- Keeps three spaces apart where a vacuum pump's head meets its valve plate: inlet chamber, outlet chamber and room.
- Groove in the plate: 1.5 mm deep, 2.7 mm wide at the mouth and 2.4 mm at the floor.
- Groove's centreline, from the plate's middle: a loop 66.8 mm long and 57.8 mm wide with slightly bowed sides, the long ones at 98.4 mm radius and the short ones at 148.4 mm. It curves inward at 7.9 mm radius round four screws, 65 × 50 mm apart, and meets the sides in corners of 2.4 mm radius. A straight bar crosses the middle over the 57.8 mm width, and an eye of 8 mm diameter surrounds a valve screw at the centre.
- The head's flat face closes on the plate, metal to metal.
- Pressure difference: up to 90 kPa.
- Air with traces of solvent vapour. The head warms to an estimated 70 °C, to be tested.
- Renewed at service by a technician. 40,000 a year, two in each pump.

Loop, bar and eye are moulded as one piece. Separate seals would meet end to end at the bar, and each joint could leak between the chambers. The eye keeps air from creeping along the valve screw's thread into either chamber.

The section is 1.5 mm wide and 1.95 mm high. When the head closes on the plate, the height drops to the groove's 1.5 mm, a squeeze of 0.45 / 1.95 = 23%. The metal faces set this squeeze, so it doesn't depend on how hard the screws are tightened.

Rubber changes shape but hardly its volume. The seal fills about four fifths of the groove, which leaves it room to spread sideways. A section as wide as the groove would hold the head off the plate.

Silicone stays springy at 70 °C and is soft enough to seal with four screws. It would swell in liquid solvent, but here it meets only traces of vapour.

The model, in build123d:

```python
"""Head seal."""

from build123d import *

BLOCK_W = 77
BLOCK_D = 65
SCREW_X, SCREW_Y = 32.5, 25
SCREWS = [(i * SCREW_X, j * SCREW_Y) for i, j in ((-1, -1), (1, -1), (1, 1), (-1, 1))]
WALL = 3
HEAD_X, HEAD_Y, SIDE_R, END_R, SCOOP_R = 35, 30.5, 150, 100, 6.3
SEAL_W = 1.5
SEAL_H = 1.95
SEAL_INSET = 1.6
SEAL_EYE = 4
CUT = Mode.SUBTRACT


def head_outline(inset):
    """The head's wall: four bowed sides, scooped out round the screws."""
    with BuildSketch() as sketch:
        Rectangle(BLOCK_W, BLOCK_D)
        for side in (-1, 1):
            with Locations((side * (SIDE_R - HEAD_X), 0)):
                Circle(SIDE_R - inset, mode=Mode.INTERSECT)
            with Locations((0, side * (END_R - HEAD_Y))):
                Circle(END_R - inset, mode=Mode.INTERSECT)
        with Locations(*SCREWS):
            Circle(SCOOP_R + inset, mode=CUT)
        fillet(sketch.vertices().filter_by(lambda v: abs(v.Y) > 1), 4 - inset if inset < WALL else 2)
    return sketch.sketch


def seal_band(width):
    """The head seal's plan: a loop under the wall, a bar under the divider and an eye round the valve screw."""
    with BuildSketch() as sketch:
        add(head_outline(SEAL_INSET - width / 2))
        add(head_outline(SEAL_INSET + width / 2), mode=CUT)
        Rectangle(width, 2 * (HEAD_Y - SEAL_INSET))
        Circle(SEAL_EYE + width / 2)
        Circle(SEAL_EYE - width / 2, mode=CUT)
    return sketch.sketch


with BuildPart() as seal:
    extrude(seal_band(SEAL_W), SEAL_H)

result = seal.part
```
